Please design the lid of a hydraulic vane motor, from which a demolition grab hangs outdoors. Depths are from its top face, angles from the port side.

Above: a bracket with a 232 mm spigot (recess 6 deep), ten M20 bolts on a 306 circle at 0, ±22, ±60, ±120, ±158 and 180°, and two 20 mm dowels at ±90°.

Below: a 341.8 mm disc, its back at depth 44. A same-sized spigot continues down to a 360 mm shoulder at 75. Eighteen M16 screws rise 26 past the disc at radius 160, at ±8, 48, 69, 81, 99, 111, 130, 148 and 169°; two 12 mm dowels rise 11 at ±90°.

Two G3/4 side ports feed 8 mm holes in the disc at radius 135, ±36.5°, where O-rings sunk in its back seal the joint. Each port also feeds the disc's back through a G1/8 check valve, 7.2 long. A 228 mm seal, also sunk in the disc, holds 250 bar there. Tilt is 79 kN m. 150 a year.

Oil behind the disc decides this piece: 25 MPa over 228 mm lifts the lid with 1.02 MN. The floor is 44 mm thick at the screws and 37 in the middle, after the bracket's recess and a 1 mm oil room. I estimate 360 MPa in bending, still to be tested, so I take 42CrMo4, quenched and tempered. It is cut from plate and turned; holes and ports follow on the mill.

A skirt of 342 mm bore reaches down over disc and spigot and centres them. It ends at 74.5 mm, 0.5 short of the shoulder, so that the screws clamp the disc and not the skirt.

The ports stand at ±36.5°, right above the disc's oil holes, so one vertical 8 mm drilling joins each pair. From each port a 14 mm bore runs on inward to the check valve at radius 56, with 10 mm of steel under it. The M16 threads are 30 deep and stay blind, so no oil or water gets through.

The part in CadQuery (millimetres):

```python
"""Rotator cover: the motor's lid, top face up, with x toward the port side.

The part's z = 0 is the skirt's end, 74.5 below the top face. HOUSING_TOP, COVER_SEAM, TURN_PORT_Z,
COVER_BAND, COVER_FLOOR and COVER_FOOT are heights from the rotator's foot, 320 below the top face.
"""

import math
import cadquery as cq


class Thread:
    def __init__(self, d, pitch, core, clear):  # major diameter, pitch, tap drill, clearance hole
        self.d, self.pitch, self.core, self.clear = d, pitch, core, clear


M16 = Thread(16, 2, 14, 17.5)
M20 = Thread(20, 2.5, 17.5, 22)
G18 = Thread(9.728, 0.907, 8.8, 10)
G34 = Thread(26.441, 1.814, 24.5, 28)
LEAD = 1  # lead-in chamfer of bores, spigots and seats


def polar(r, angle):
    return r * math.cos(math.radians(angle)), r * math.sin(math.radians(angle))


HOUSING_TOP = 218
COVER_D, COVER_SEAM, SEAM_GAP, ROTATOR_H, JOINT_CHAMFER, COVER_CHAMFER = 360, 245, 0.5, 320, 2, 3
RECESS_D, RECESS_DEEP = 232, 6
HEAD_PCD, HEAD_TAP = 306, 26  # the head bracket's bolts, M20
HEAD_ANGLES = (0, 22, 60, 120, 158, 180, -158, -120, -60, -22)
DOWEL_ANGLES, HEAD_DOWEL_D, HEAD_DOWEL_DEEP = (90, -90), 20, 12
TURN_PORT_ANGLE, TURN_PORT_Z, TURN_PORT_SEAT, TURN_PORT_FACE = 36.5, 294, 44, 174  # ISO 1179 G3/4
PORT_TAP = 17
COVER_BAND = 262
BAND_W = 4
BAND_DEEP = 2
CLAMP_R = 160
CLAMP_TAP = 30
CLAMP_ANGLES = tuple(side * a for side in (1, -1) for a in (8, 48, 69, 81, 99, 111, 130, 148, 169))
DOWEL_D = 12
DOWEL_DEEP = 13
MOTOR_H = 38
PLATE_T = 20
PLATE_D = 342
COVER_FLOOR = HOUSING_TOP + MOTOR_H + PLATE_T
COVER_FOOT = COVER_SEAM + SEAM_GAP
GALLERY_R = 135
GALLERY_W = 8
PLATE_ROOM_D = 210
PLATE_ROOM_DEEP = 1
FEED_D = 14
FEED_R = 56
FEED_TAP = 8


def drilled(places, *steps):
    """Stepped holes to cut at the places. Each step is (diameter, depth); the last ends in the drill's point."""
    points, top = [(0, 0)], 0
    for d, depth in steps:
        points += [(d / 2, -top), (d / 2, -depth)]
        top = depth
    points.append((0, -top - 0.3 * steps[-1][0]))
    hole = cq.Workplane("XZ").polyline(points).close().revolve(360, (0, 0), (0, 1)).val()
    return places.eachpoint(lambda place: hole.moved(place), True)


def tapped(thread, depth):
    """The steps of a blind tapped hole."""
    return (thread.d, depth), (thread.core, depth + 3 * thread.pitch)


def reamed(d, depth):
    """The steps of a blind dowel hole."""
    return (d, depth), (d - (0.5 if d > 13 else 0.3), depth + 0.5)


def radial(r, angle, z):
    """A workplane on a round face, looking outward."""
    return cq.Workplane(cq.Plane((*polar(r, angle), z), (0, 0, -1), (*polar(1, angle), 0)))


def underside(z=0):
    return cq.Workplane(cq.Plane((0, 0, z), (1, 0, 0), (0, 0, -1)))


def circle_of(r, angles):
    return [polar(r, a) for a in angles]


CLAMP_HOLES = circle_of(CLAMP_R, CLAMP_ANGLES)
TURN_PORT_ANGLES = TURN_PORT_ANGLE, -TURN_PORT_ANGLE
OIL_WAYS = circle_of(GALLERY_R, TURN_PORT_ANGLES)
COVER_H, SKIRT_H, TURN_PORT_SINK, TURN_PORT_DEEP = ROTATOR_H - COVER_FOOT, COVER_FLOOR - COVER_FOOT, COVER_D / 2 - TURN_PORT_FACE, (COVER_D + GALLERY_W) / 2 - FEED_R
COVER_INSIDE = [(PLATE_D / 2 + LEAD, 0), (PLATE_D / 2, LEAD), (PLATE_D / 2, SKIRT_H), (PLATE_ROOM_D / 2, SKIRT_H), (PLATE_ROOM_D / 2, SKIRT_H + PLATE_ROOM_DEEP)]

part = (
    cq.Workplane("XY")
    .circle(COVER_D / 2)
    .extrude(COVER_H)
    .faces("<Z").edges().chamfer(JOINT_CHAMFER)
    .faces(">Z").edges().chamfer(COVER_CHAMFER)
)
band = (
    cq.Workplane("XY", origin=(0, 0, COVER_BAND - COVER_FOOT))
    .circle((COVER_D + 1) / 2)
    .circle(COVER_D / 2 - BAND_DEEP)
    .extrude(BAND_W)
)
part = part.cut(band)

# the head bracket's face
top = cq.Workplane("XY", origin=(0, 0, COVER_H))
part = (
    part.cut(top.circle(RECESS_D / 2).extrude(-RECESS_DEEP))
    .faces(">Z").edges(cq.selectors.RadiusNthSelector(0)).chamfer(LEAD)
    .cut(drilled(top.pushPoints(circle_of(HEAD_PCD / 2, HEAD_ANGLES)), *tapped(M20, HEAD_TAP)))
    .cut(drilled(top.pushPoints(circle_of(HEAD_PCD / 2, DOWEL_ANGLES)), *reamed(HEAD_DOWEL_D, HEAD_DOWEL_DEEP)))
)

inside = (
    cq.Workplane("XZ")
    .polyline([(0, 0), *COVER_INSIDE, (0, SKIRT_H + PLATE_ROOM_DEEP)])
    .close()
    .revolve(360, (0, 0), (0, 1))
)
room = underside(SKIRT_H + PLATE_ROOM_DEEP)
floor = underside(SKIRT_H)
part = (
    part.cut(inside)
    .cut(drilled(room.pushPoints(circle_of(FEED_R, TURN_PORT_ANGLES)), (G18.d, FEED_TAP), (G18.core, TURN_PORT_Z - COVER_FLOOR - PLATE_ROOM_DEEP)))
    .cut(drilled(floor.pushPoints(CLAMP_HOLES), *tapped(M16, CLAMP_TAP)))
    .cut(drilled(floor.pushPoints(circle_of(CLAMP_R, DOWEL_ANGLES)), *reamed(DOWEL_D, DOWEL_DEEP)))
    .cut(drilled(floor.pushPoints(OIL_WAYS), (GALLERY_W, TURN_PORT_Z - COVER_FLOOR)))
)

for angle in TURN_PORT_ANGLES:
    port = radial(COVER_D / 2, angle, TURN_PORT_Z - COVER_FOOT)
    part = part.cut(drilled(port, (TURN_PORT_SEAT, TURN_PORT_SINK), *tapped(G34, TURN_PORT_SINK + PORT_TAP)))
    part = part.cut(drilled(port, (FEED_D, TURN_PORT_DEEP)))

result = part
```
